- Inner end of a drone's folding arm: turns in the fuselage's fork, holds the detent, carries the hollow beam.
- Datum: pin axis z, underside of the turning end z = 0, x along the open arm.
- Fork: jaws at z = -0.2 and 16.2; fuselage wall 8 mm from the axis; stop face for the open arm at y = 7.7. Swing 107.5 degrees away from the stop.
- Detent cartridge, loaded from above: 11.2 mm across, 11.5 at its top bush (z = 13.7 to 14.9). Above z = 2.2, four ears 2.4 mm wide reach 6.25 mm; the first is 38.5 degrees from x toward the stop. They pass on 1.1 N m.
- Beam: starts at x = 33, z = 8, dips 4 degrees, rolled 4.5. Hexagonal bore 12.6 x 14.6 mm, tapering 0.6 degrees a side.
- Five leads, up to 1.3 mm thick, leave the beam and pass the pin on the stop side.
- Landing: 25 N up, 156 mm out.
- Outdoors; 12,000 a year.

The part combines a bearing, a keyed bore, a wire duct and a joint. Injection moulding in PA6-GF30 makes these together, and the glass fibre stiffens it for the landing load. The neck at the wires' window is still to be tested.

The turning end is 15 mm across and 16 mm high, which leaves 0.5 mm to the wall and 0.2 mm at each jaw. Its bore starts at 11.32 mm and opens upward by 0.55 degrees a side, for the core and for the cartridge. Four grooves take the ears; about 0.8 mm of wall remains outside them.

Toward the beam, a 24 mm spigot fits the bore with 0.05 mm a side for adhesive. The landing puts 25 x 122 = 3,050 N mm on it, which presses its walls with 6 x 3,050 / (12 x 24²) = 2.65 MPa.

Wires run through an 8 x 8 mm duct and leave by a window beside the turning end, so the bore stays whole. Flat pads above and below that window meet the stop.

The model, in CadQuery:

```python
"""Front right root."""

from math import acos, radians, sin, tan
import cadquery as cq

OFFSET = 0
SEAM = 33
KINK = 4
ROLL = 4.5
KNUCKLE_D = 15
KNUCKLE_HIGH = 16
NECK_STOP = 7.7
BEAM_ROOT = (15, 17)
BEAM_WALL = 1.2
SPIGOT = 24
ROOT_FACET = [(23, 0.5), (18, 4.6), (6, 0.5)]  # the crease under a root: distance from the seam, depth
PIN_TURN = 70
CAM_D = 11.2
CAM_BASE = 1.8
CAM_EAR = (6.25, 2.4, 2.5)  # reach, width, and height over the cam's back
CAM_LOBE = 71.5
CAM_REST = 13
SLIDER_TURN = PIN_TURN + CAM_LOBE - CAM_REST
LEAD_IN = 0.3


def corner(before, at, after):
    """The unit vectors from a corner to its neighbours, and half the angle between them."""
    u, v = ((cq.Vector(*p[:2]) - cq.Vector(*at[:2])).normalized() for p in (before, after))
    return u, v, acos(max(-1, min(1, u.dot(v)))) / 2


def around(points):
    return zip(points[-1:] + points[:-1], points, points[1:] + points[:1])


def sketch(points, z=0, on="XY"):
    """A wire through corners (x, y) or (x, y, radius), at height z over a plane."""
    bends = []
    for before, at, after in around(points):
        u, v, half = corner(before, at, after)
        tip, r = cq.Vector(*at[:2]), at[2] if len(at) > 2 else 0
        bends.append((tip + u * (r / tan(half)), tip + (u + v).normalized() * (r / sin(half) - r), tip + v * (r / tan(half))))
    path = cq.Workplane(on).workplane(offset=z).moveTo(bends[0][0].x, bends[0][0].y)
    for bend, following in zip(bends, bends[1:] + bends[:1]):
        if (bend[0] - bend[2]).Length > 1e-6:
            path = path.threePointArc(bend[1], bend[2])
        if (bend[2] - following[0]).Length > 1e-6:
            path = path.lineTo(following[0].x, following[0].y)
    return path.close().val()


def oblong(length, width, radius=0, at=(0, 0)):
    return [(at[0] + i * length / 2, at[1] + j * width / 2, radius) for i, j in ((1, -1), (1, 1), (-1, 1), (-1, -1))]


def join(*wires):
    """Joins wires by straight lines."""
    return cq.Workplane(obj=cq.Solid.makeLoft(list(wires), True))


def stack(levels, on="XY"):
    """Joins outlines (z, corners) by straight lines."""
    return join(*(sketch(points, z, on) for z, points in levels))


def slab(length, width, z0, z1, draft, radius=0, at=(0, 0), on="XY"):
    """Extrudes an oblong from z0 to z1; it narrows by the draft angle on the way."""
    by = abs(z1 - z0) * tan(radians(draft))
    end = oblong(length - 2 * by, width - 2 * by, radius - by if radius else 0, at)
    return stack([(z0, oblong(length, width, radius, at)), (z1, end)], on)


def beam_section(wide, high, at=0.0):
    """A soft hexagon in (y, z), with a ridge along each side."""
    w, h = wide / 2, high / 2
    lean = 0.2 * h
    return [(at + w + 0.08, 0, 4), (at + w - lean, h, 0.26 * wide), (at - w + lean, h, 0.26 * wide),
            (at - w - 0.08, 0, 4), (at - w + lean, -h, 0.26 * wide), (at + w - lean, -h, 0.26 * wide)]


def beam_bore(x, play=0.0):
    """The beam's hollow, drafted for the long core that leaves toward the root."""
    return beam_section(*(size - 2 * BEAM_WALL - 2 * play - 2 * x * tan(radians(0.6)) for size in BEAM_ROOT))


def root_way():
    """The wires' way through an arm root."""
    return slab(8, 8, 8.4, SEAM + SPIGOT + 16, -0.7, 3, (OFFSET, KNUCKLE_HIGH / 2 - 0.9), "YZ")


def root_window():
    """Where the wires leave the root, round the knuckle on the side of the stop."""
    window = slab(5.2, 16.5, OFFSET + 0.3, 34, -1, 1.5, (8, 4.25), "ZX")
    return window.cut(cq.Workplane("XY").circle((KNUCKLE_D - 0.4) / 2).extrude(KNUCKLE_HIGH))


r, half = KNUCKLE_D / 2, KNUCKLE_HIGH / 2
side = cq.Plane(origin=(0, 0, half), xDir=(0, 1, 0), normal=(1, 0, 0))
seam = cq.Plane(
    cq.Location((SEAM, OFFSET, half))
    * cq.Location((0, 0, 0), (0, 1, 0), KINK)
    * cq.Location((0, 0, 0), (1, 0, 0), ROLL)
    * cq.Location(cq.Plane.named("YZ"))
)


def neck(x, y0, y1, high):
    return sketch(beam_section(y1 - y0, high, (y0 + y1) / 2), x, side)


root = (
    cq.Workplane("XZ")
    .polyline([(0, 0), (r - 0.15, 0), (r, half), (r - 0.15, KNUCKLE_HIGH), (0, KNUCKLE_HIGH)])
    .close()
    .revolve(360, (0, 0), (0, 1))
)
root = root.union(join(
    neck(1.5, -r + 0.9, OFFSET + NECK_STOP, KNUCKLE_HIGH - 0.4),
    neck(13, OFFSET - r, OFFSET + NECK_STOP, KNUCKLE_HIGH - 0.4),
    sketch(beam_section(*BEAM_ROOT), 0, seam),
))
root = root.union(stack([(0, beam_bore(0, 0.05)), (SPIGOT, beam_bore(SPIGOT, 0.05))], seam))

# Flat pads over and under the wires' window stand on the frame's stop
pad_wide = NECK_STOP + 0.04 - 2
pad_at = (6.25, OFFSET + 2 + pad_wide / 2)
pad = oblong(9.5, pad_wide, 0, pad_at)
pad_end = oblong(9.5 - 2 * 0.07, pad_wide - 2 * 0.07, 0, pad_at)
root = root.union(stack([(0.8, pad_end), (half, pad), (KNUCKLE_HIGH - 0.8, pad_end)]))


def facet(x, deep):
    return sketch([(OFFSET - 7 + 1.7 * deep, -1.6), (OFFSET - 9, deep + 2), (OFFSET - 12, -4)], SEAM - x, "YZ")


root = root.cut(join(*(facet(*row) for row in ROOT_FACET)))
root = root.cut(root_way()).cut(root_window())

# The cartridge's seat, with four grooves for the sliding cam's ears
seat_r = (CAM_D + 0.12) / 2
seat_top = KNUCKLE_HIGH + 1
seat = (
    cq.Workplane("XZ")
    .polyline([
        (0, -0.1),
        (seat_r + (LEAD_IN + 0.1) * tan(radians(40)), -0.1),
        (seat_r, LEAD_IN),
        (seat_r + (seat_top - LEAD_IN) * tan(radians(0.55)), seat_top),
        (0, seat_top),
    ])
    .close()
    .revolve(360, (0, 0), (0, 1))
)
root = root.cut(seat)
for turn in (0, 90):
    groove = slab(2 * CAM_EAR[0] + 0.06, CAM_EAR[1] + 0.04, CAM_BASE + 0.4, KNUCKLE_HIGH + 1, -0.55)
    root = root.cut(groove.rotate((0, 0, 0), (0, 0, 1), SLIDER_TURN + turn))

result = root
```
